A tall column with a slicing knife hangs from four rail blocks, and this floor plate joins them to the column's two side plates. Measure x from the unit's middle and y from the spit's axis, rearward positive.
The blocks lie on top at x -64 and 40, y -220 and -141, each with M5 threads on 32 x 36 mm. A ball nut's block stands on top at (-12, -180), with M5 threads on 36 x 24. The side plates bear at x ±100, with M5 screws at y -250, -218 and -110 and 5 mm dowels at y -234 and -120. A cable chain's bracket takes M3 at x 70 and 82, y -212.5. Four cables of 4 to 7 mm come down from the chain at x 68 to 85, starting at y -203, and leave to the right, at the plate's own level, between y -185 and -133. At the ends of the feed, rubber buffers at x -12 meet the plate's front edge, y -264, and its rear edge, y -100. When the feed stalls, each block pulls or pushes with 2.2 kN. 200 a year.

All the side plates' screws and dowels enter the edges, so the plate must be thick enough to hold them. I take 12 mm aluminium tooling plate, rolled 6061-T651 and not the cast kind, bought with both faces milled. So it comes flat, so the four blocks aren't strained against their rails, and it only needs its outline milled and its holes made in a jig.

The cables need a notch in the right edge, from y -205 to -128 and 38 mm deep. That leaves a strip 28 mm wide behind it, which is the weakest place. If one block's full load crosses it, the stress is 2,200 N x 38 mm / (28 x 12² / 6) = 124 MPa, against a yield of about 275. Cast tooling plate can yield at little over 100, and would bend here.

The block screws come from below, with their heads sunk 5 mm. The dowel holes are reamed 10 mm deep, so the dowels and not the screws' clearance set the column's position.

The model, in CadQuery:

```python
"""Feed carriage. The saddle's floor, hung on four blocks."""

import cadquery as cq

CLEAR = {3: 3.4, 4: 4.5, 5: 5.5, 6: 6.6, 8: 9}  # clearance holes, ISO 273 medium
PLATE = 12  # aluminium tooling plate
BLOCKS = {15: (34, 61.4, 28, 26, 26), 20: (44, 77.5, 30, 32, 36)}  # HGH..CA: wide, long, high, screws across and along
BED_X = (-64, 40)
FEED_BLOCKS_Y = (-220, -141)
FEED_SCREW = (-12, 140)
CARRIAGE_Y = (-264, -100)
CARRIAGE_NOTCH = (62, -205, -128)
CARRIAGE_SUNK = 5
NUT_BLOCK_Y = -180
NUT_BLOCK_HOLES = (36, 24)
SADDLE_HALF = 100
SADDLE_LOW_SCREWS = (-250, -218, -110)
SADDLE_LOW_DOWELS = (-234, -120)
SADDLE_DOWEL = (5, 14)
FEED_CHAIN_X = 76
FEED_CHAIN_Y = (-220, -30)


def grid(across, along, middle=(0, 0)):
    """The four corners of a rectangular hole pattern."""
    return [(middle[0] + i * across / 2, middle[1] + j * along / 2) for i in (-1, 1) for j in (-1, 1)]


FEED_BRACKET_SCREWS = [(FEED_CHAIN_X + x, FEED_CHAIN_Y[0] + 7.5) for x in (-6, 6)]
FEED_BLOCK_SCREWS = [p for x in BED_X for y in FEED_BLOCKS_Y for p in grid(*BLOCKS[20][3:], (x, y))]
NUT_BLOCK_SCREWS = grid(*NUT_BLOCK_HOLES, (FEED_SCREW[0], NUT_BLOCK_Y))

(front, rear), (x, y0, y1) = CARRIAGE_Y, CARRIAGE_NOTCH
notch = (
    cq.Workplane("XY", origin=(x, y0, 0))
    .box(SADDLE_HALF - x, y1 - y0, PLATE, centered=False)
    .edges("|Z and <X")
    .fillet(8)
)
part = (
    cq.Workplane("XY", origin=(-SADDLE_HALF, front, 0))
    .box(2 * SADDLE_HALF, rear - front, PLATE, centered=False)
    .cut(notch)
)

bottom = cq.Workplane("XY")
part = (
    part.copyWorkplane(bottom)
    .pushPoints(FEED_BLOCK_SCREWS + NUT_BLOCK_SCREWS)
    .circle(CLEAR[5] / 2)
    .cutBlind(PLATE)
    .copyWorkplane(bottom)
    .pushPoints(FEED_BLOCK_SCREWS)
    .circle(10 / 2)
    .cutBlind(CARRIAGE_SUNK)
    .copyWorkplane(bottom)
    .pushPoints(FEED_BRACKET_SCREWS)
    .circle(3 / 2)
    .cutBlind(PLATE)
)

# Threads and dowel holes for the saddle's sides.
for s in (-1, 1):
    side = cq.Workplane("YZ", origin=(s * SADDLE_HALF, 0, 0))
    part = (
        part.copyWorkplane(side)
        .pushPoints([(y, PLATE / 2) for y in SADDLE_LOW_SCREWS])
        .circle(5 / 2)
        .cutBlind(-s * 15)
        .copyWorkplane(side)
        .pushPoints([(y, PLATE / 2) for y in SADDLE_LOW_DOWELS])
        .circle(SADDLE_DOWEL[0] / 2)
        .cutBlind(-s * 10)
    )

result = part
```
